- Job: the windscreen frame of an open toy car; it also ties the front of the roof to the body.
- Datum: midway between the two foot sockets, at the level of their mouths; x sideways, y back, z up.
- Body: two upright sockets at x = ±26.2, 2.26 mm across and 4 deep, each in a flat boss 6.4 across.
- Roof: two upright sockets at x = ±3.4, y = 11.9, with their mouths at z = 18.8, facing down; 2.26 across and only 1 deep.
- Joints are cemented. The roof goes on last, from above.
- Load: a child lifts the car by its roof. In the worst case all 4 N hang here.
- It is in full view, in the body's blue.
- 200,000 a year.

The four sockets set the shape: two legs that lean in and back, joined by a short bar under the roof.

I mould it in blue ABS, like the body, so that it cements well and needs no paint. Legs of 3.2 mm and a bar of 2.9 are round, so the mould can part through the middle of tubes and pegs without a slide. Balls of 3.4 mm close the joints, and the lower ones bed in cement on the body's bosses.

The pegs are 2.2 mm, which leaves 0.06 for cement. They enter the body by 3.8 mm and the roof by 0.9, just short of each socket's end.

The feet carry 2 N each. The roof sits 11.9 mm behind them, so a foot peg bends under 24 N mm, about 23 MPa; ABS bears some 40. Sideways, the legs prop each other.

The model, in CadQuery:

```python
"""Screen brace, drawn from the car's origin: the brief's datum lies at (0, 16.8, 57.6), and the axes run the same way."""

import cadquery as cq

PEG = 2.2
SIDES = (1, -1)
TUBE = 3.2
BRACE_FOOT, BRACE_TOP = (26.2, 16.8, 58.2), (7, 28.7, 74.9)
BRACE_PEG = 3.4


def pair(x, y):
    return [(s * x, y) for s in SIDES]


def rod(a, b, d):
    return cq.Workplane(cq.Plane(origin=a, normal=b - a)).circle(d / 2).extrude((b - a).Length)


def ball(at, d):
    return cq.Workplane(cq.Plane(origin=at, normal=(1, 0.2, 0.3))).sphere(d / 2)


def bosses(z, spots, d, height):
    return cq.Workplane("XY", origin=(0, 0, z)).pushPoints(spots).circle(d / 2).extrude(height)


def brace_ends():
    return cq.Vector(*BRACE_FOOT) + cq.Vector(0, 0, 1.15), cq.Vector(*BRACE_TOP)


def other(p):
    return cq.Vector(-p.x, p.y, p.z)


foot, top = brace_ends()
brace = (
    rod(foot, top, TUBE)
    .union(rod(other(foot), other(top), TUBE))
    .union(rod(top, other(top), TUBE - 0.3))
)
for p in (foot, top, other(foot), other(top)):
    brace = brace.union(ball(p, TUBE + 0.2))
brace = brace.union(bosses(foot.z, pair(foot.x, foot.y), PEG, -5.5))
brace = brace.union(bosses(top.z, pair(BRACE_PEG, top.y), PEG, 2.4))

result = brace
```
